- Front collar of a 400 V plug: surrounds the pins and sets the plug's angle in the socket.
- Datum: the mouth, z toward the cable, key and earth pin at −y.
- Socket, IEC 60309-2, 16 A, five poles: shroud 56.1 outside, 48.8 inside, 37 mm engagement; key 6 wide, 4.9 high, round-topped.
- Pin plate: 48.1 mm disc, z 37 to 39.5. Terminal carrier: 48 mm disc from z 42. A central screw draws them together. Both are notched round x ±21, y 3.
- Grip: 57 mm bore from z 37 to a flat shoulder at z 42, which starts at 50.6 mm diameter. Its bosses for two 2.9 x 16 mm screws (heads 5.5 x 2.4) start at z 45.6, x ±21, y 3, close to live terminals.
- An O-ring 53 x 1.5 seals against the shoulder.
- Pushing the plug home puts 150 N on the pins.
- Dropped and kicked outdoors, −25 to +40 °C. 20,000 a year.

This collar takes the knocks and must still fit a standard socket, so it is a plain thick tube in flame-retardant PA6. The wall is 3.3 mm at the mouth and about 4 mm at the grip. It is injection moulded along its axis, with draft set so that 56.1 and 48.8 mm hold at half depth. The mould needs one slide, drawn toward −y: it forms the key's slot and the wall behind the key, which an axial pull cannot free.

- **Key:** 6 mm wide with a 3 mm crest radius, reaching 32.95 mm from the axis. A slot cores it, so no lump sinks the wall. Its front is chamfered to find the keyway.
- **Ledge:** 2.5 mm thick, it fills the gap between pin plate and carrier, and the central screw clamps all three. Under 150 N it shears at 150 / (π x 48.4 x 2.5) = 0.4 MPa.
- **Ears:** two ears sink the screw heads and turn the pin plate to the key. Tubes behind them run to the grip's bosses, so no bare screw passes the live terminals.
- **O-ring step:** 1.15 mm deep, it squeezes the ring by 23%. The end face inside it stands on the shoulder and sets that squeeze.

CAD program (build123d, mm):

```python
"""Plug shroud. Its end seats on the grip's shoulder, with a step for the O-ring."""

from math import radians, tan
from build123d import *

draft = 1
slope = tan(radians(0.6))  # draft of bores, barrels and posts
small_hole = 3.3
engage = 37
shroud_d, shroud_bore, key_w, key_h = 56.1, 48.8, 6, 4.9
socket_bore = 57.5
key_y = shroud_d / 2 + key_h - key_w / 2  # centre of the key's round crest and of the keyway
plate_t = 2.5
key_l = 9
key_nose = 1.2
plug_screws = [(side * 21, 3) for side in (-1, 1)]  # 3 off the middle, to clear the live terminals
screw_ear_r = 4.1
pin_seat = engage + 2 * plate_t
boss_d = 5.5
boss_z = pin_seat + 3.6
oring_bore = 53
oring_room = 1.15


def revolved(*profile):
    """A solid of revolution about z, from (radius, z) corners."""
    with BuildPart() as body:
        with BuildSketch(Plane.XZ):
            Polygon(*profile, align=None)
        revolve(axis=Axis.Z)
    return body.part


def post(d, root, tip):
    """A drafted post or core pin, d across at its root."""
    return revolved((0, root), (d / 2, root), (d / 2 - abs(tip - root) * slope, tip), (0, tip))


def key_section(width):
    """The round-topped section of the IEC 60309-2 key, of its groove."""
    with BuildSketch() as section:
        SlotCenterPoint((0, -socket_bore / 2), (0, -key_y), width)
    return section.sketch


def screw_ears(r):
    """A round-ended tongue from the plug's wall to each of its two screws."""
    with BuildSketch() as ears:
        with Locations(*[(x + x / abs(x), y) for x, y in plug_screws]):
            SlotCenterToCenter(2, 2 * r)
    return ears.sketch


r, bore, lean = shroud_d / 2, shroud_bore / 2, engage * slope / 2
ledge = engage + plate_t
with BuildPart() as key:
    with BuildSketch(Plane.XY.offset(key_l)):
        add(key_section(key_w))
    extrude(amount=-key_l + 0.5, taper=0.6)
    chamfer(key.edges().group_by(Axis.Z)[0], key_nose)
    with BuildSketch(Plane.XZ.offset(r + key_h)):  # core in the key
        with Locations((0, key_l / 2 + 0.8)):
            SlotOverall(key_l - 4.5, 2.2, rotation=90)
    extrude(amount=-key_h, taper=draft, mode=Mode.SUBTRACT)
with BuildPart() as shroud:
    add(revolved((bore + lean, 0), (r - lean, 0), (r + lean, engage), (r + lean + 0.05, pin_seat),
                 (bore - 3.4, pin_seat), (bore - 3.4, ledge), (bore - lean, ledge)))
    fillet(shroud.edges().group_by(Axis.Z)[0].sort_by(SortBy.RADIUS)[-1], 1.2)
    add(key.part)
    with BuildSketch(Plane.XY.offset(ledge)):
        add(screw_ears(screw_ear_r))
    extrude(amount=plate_t, both=True, taper=0.6)
    with BuildSketch(Plane.XY.offset(pin_seat)):
        Circle(r + 1)
        Circle(oring_bore / 2 - 0.1, mode=Mode.SUBTRACT)
    extrude(amount=-oring_room, mode=Mode.SUBTRACT)
    # Behind each ear a tube sheathes the screw past the live terminals
    with Locations(*plug_screws):
        add(post(boss_d, pin_seat, boss_z - 0.1))
        add([post(5.8, engage, ledge), post(small_hole + 0.1, ledge, boss_z)], mode=Mode.SUBTRACT)

result = shroud.part
```
